Two upright members guide the lifting carriage of a pipe-turning machine. Each stands on the base's deck, the datum for heights, and carries one guide rail on its front.

- The rail's steel strip is 38 mm wide and reaches from 73 to 653 mm, on the member's centre line. Nine M8 screws hold it, 60 mm apart, the middle one at 363 mm. It is bedded in resin, so the face may stay unmachined.
- Inside, a bar 540 x 31.75 x 12.7 mm behind the front takes these screws.
- A 12.7 mm plate closes the top; its upper face lies at 656.7 mm.
- A stiffening plate is welded flat to the outer side.
- Bending from the carriage: 1.2 kN m fore and aft with 1.1 kN m sideways.
- 80 a year. The deck is S235 plate.

The member bends both ways at once and must hold a bar inside, so a closed rectangular tube suits it. I take 101.6 x 82.55 x 4.76 mm with the long side fore and aft. Allowing for a screw hole in the front wall, the stresses are about 26 MPa from each direction. The corner sees some 52 MPa, far below the yield of S235.

The inside is 73 mm wide and takes the 31.75 mm bar easily. The flat outer side takes the stiffening plate without packing.

The tube is sawn to 644 mm; the 12.7 mm top plate makes up the height. Nine 9 mm holes go through the front wall only. They are drilled after welding, through one jig across both columns, so welding distortion cannot shift one row against the other. The resin bed takes up what error is left in the face.

CAD program (CadQuery, mm):

```python
"""Column."""

import cadquery as cq

T5 = 4.76
CLEAR = {4: 4.5, 5: 5.5, 6: 6.6, 8: 9, 10: 11, 16: 17.5}
DECK_Z = 168
TUBE_W = 82.55
TUBE_H = 101.6
TUBE_WALL = T5
TUBE_R = 5
COLUMN_L = 644
RAIL_PITCH = 60
LIFT_HOLES, LIFT_RAIL_Z = 10, 531


def rail_holes(holes):
    return [((k - (holes - 1) / 2) * RAIL_PITCH, 0) for k in range(holes)]


STRIP_SCREWS = rail_holes(LIFT_HOLES - 1)
COLUMN_HOLES = [(0, LIFT_RAIL_Z - DECK_Z + z) for z, _ in STRIP_SCREWS]

bore = (
    cq.Workplane("XY")
    .box(TUBE_H - 2 * TUBE_WALL, TUBE_W - 2 * TUBE_WALL, COLUMN_L, centered=(True, True, False))
    .edges("|Z")
    .fillet(TUBE_R - TUBE_WALL)
)
column = (
    cq.Workplane("XY")
    .box(TUBE_H, TUBE_W, COLUMN_L, centered=(True, True, False))
    .edges("|Z")
    .fillet(TUBE_R)
    .cut(bore)
    .copyWorkplane(cq.Workplane("YZ", origin=(TUBE_H / 2, 0, 0)))
    .pushPoints(COLUMN_HOLES)  # drilled after welding, through one jig for both columns
    .hole(CLEAR[8], 2 * TUBE_WALL)
)

result = column
```
